- Rear tube of a fire nozzle: 80 L/s at 1.0 MPa, tested at 1.5. A sliding sleeve on its outside changes the spray.
- Datum: collar face of the supply elbow, z along the jet.
- Elbow: male 2.5-7.5 NH thread 25 long, bore 64; flat gasket 81 × 65 × 4.8. The thread is timed: an M6 dog-point screw at z 10 must find a hole in it.
- Sleeve: 88 bore, 64 long, its rear end moving from z 48 to 78; it needs a water seal and a rear stop.
- Flow straightener: disc 71.9 × 26, front face at z 167, clamped by the nozzle head.
- Head: female M84×2 from z 146.
- Actuator bracket: foot 23 high, centred at z 34, its face 44 from the axis, two M5 screws 18 apart. It carries 1,200 N at 70 off the axis.
- Wet, knocked about; 300 a year.

Nearly every working surface is round, so this is a lathe part from thick 6061 tube, hard anodised because a sleeve slides on it.

The slide is 87.9 across and runs from z 48 to 145. Its O-ring groove starts at z 82. The sleeve's bore covers 48 to 112 when back and 78 to 142 when forward, so the seal is always under it. The step at z 48 is the rear stop.

The rear end stays 0.3 off the collar. The gasket then seals, not metal, and the body can turn until the lock screw finds its hole. At 3.387 pitch that gap is only 32° of turn, so the body's thread must be timed to its screw hole, as the elbow's is.

In front, the recess for the straightener is 25.5 deep, so the 26 mm disc stands 0.5 proud and the head really clamps it.

The bracket sits on a milled flat, which takes its moment better than a round would. Its M5 holes are blind and leave about 2.5 mm to the water.

CAD program (CadQuery, mm):

```python
"""Nozzle body."""

import cadquery as cq

SIDES = (-1, 1)
COARSE = {2.5: 0.45, 3: 0.5, 4: 0.7, 5: 0.8, 6: 1, 8: 1.25, 10: 1.5, 12: 1.75}


def tapped(at, d, depth, drilled=None):
    """Tapped holes; the core is drilled two pitches deeper than the thread unless drilled says otherwise."""
    pitch = COARSE[d]
    thread = at.circle(d / 2).extrude(-depth)
    core = at.circle(round(d - pitch, 1) / 2).extrude(-(drilled or depth + 2 * pitch))
    return thread.union(core)


GROOVE_W = 4.8
GROOVE_DEPTH = 3
SEAL_R = 44
NH_R = 38.97
THROAT_R = 32
BASE_R, BASE_L, WAIST_R, WAIST_TO, FLAT_X = 48.5, 21, 46.5, 48, 44
BASE_GAP = 0.3
LOCK_SCREW_Z = 10
GASKET_R = 41
GASKET_FROM = 22
GASKET_TO = 29
SLIDE_TO, BODY_L, HEAD_THREAD_R, HEAD_PITCH = 145, 167, 42, 2
SLIDE_SEAL_Z = 82
VANE_R = 36
VANE_RIM_R = 33
VANE_L = 26
VANE_PROUD = 0.5  # so that the head clamps the straightener
BRACKET_Z = 29
BRACKET_T = 10
BRACKET_FOOT_H = 23
BRACKET_MID = BRACKET_Z + BRACKET_T / 2
NOZZLE_LOCK = tapped(cq.Workplane("YZ", origin=(BASE_R, 0, LOCK_SCREW_Z)).pushPoints([(0, 0)]), 6, 14)
NOZZLE_TAPS = tapped(
    cq.Workplane("YZ", origin=(FLAT_X, 0, BRACKET_MID)).pushPoints([(s * 9, 0) for s in SIDES]),
    5, 8.8, drilled=10.2,
)

slide, seat = SEAL_R - 0.06, BODY_L - VANE_L
tip = BODY_L - VANE_PROUD
thread_depth = 0.7 * HEAD_PITCH
core, relief = HEAD_THREAD_R - thread_depth, SLIDE_TO + 1.6 * HEAD_PITCH

# The half section (radius, z)
profile = [
    (NH_R, BASE_GAP + 1), (NH_R + 1, BASE_GAP),
    (BASE_R - 0.8, BASE_GAP), (BASE_R, BASE_GAP + 0.8),
    (BASE_R, BASE_L - 1), (BASE_R - 1, BASE_L),
    (WAIST_R, BASE_L),
    (WAIST_R, WAIST_TO - 0.5), (WAIST_R - 0.5, WAIST_TO),
    (slide, WAIST_TO),
    # O-ring groove
    (slide, SLIDE_SEAL_Z),
    (SEAL_R - GROOVE_DEPTH, SLIDE_SEAL_Z),
    (SEAL_R - GROOVE_DEPTH, SLIDE_SEAL_Z + GROOVE_W),
    (slide, SLIDE_SEAL_Z + GROOVE_W),
    (slide, SLIDE_TO - 0.8), (slide - 0.8, SLIDE_TO),
    # male thread with its relief
    (core, SLIDE_TO), (core, relief), (HEAD_THREAD_R, relief),
    (HEAD_THREAD_R, tip - thread_depth), (HEAD_THREAD_R - thread_depth, tip),
    # bore
    (VANE_R + 0.5, tip), (VANE_R, tip - 0.5),
    (VANE_R, seat), (VANE_RIM_R, seat), (VANE_RIM_R, 60), (THROAT_R, 50),
    (THROAT_R, GASKET_TO), (GASKET_R, GASKET_TO), (GASKET_R, GASKET_FROM), (NH_R, GASKET_FROM),
]
part = cq.Workplane("XZ").polyline(profile).close().revolve(360, (0, 0, 0), (0, 1, 0))

# the bracket's seat
part = part.cut(
    cq.Workplane("XY", origin=(FLAT_X, 0, BRACKET_MID))
    .box(10, 2 * WAIST_R, BRACKET_FOOT_H + 0.2, centered=(False, True, True))
)

result = part.cut(NOZZLE_TAPS).cut(NOZZLE_LOCK)
```
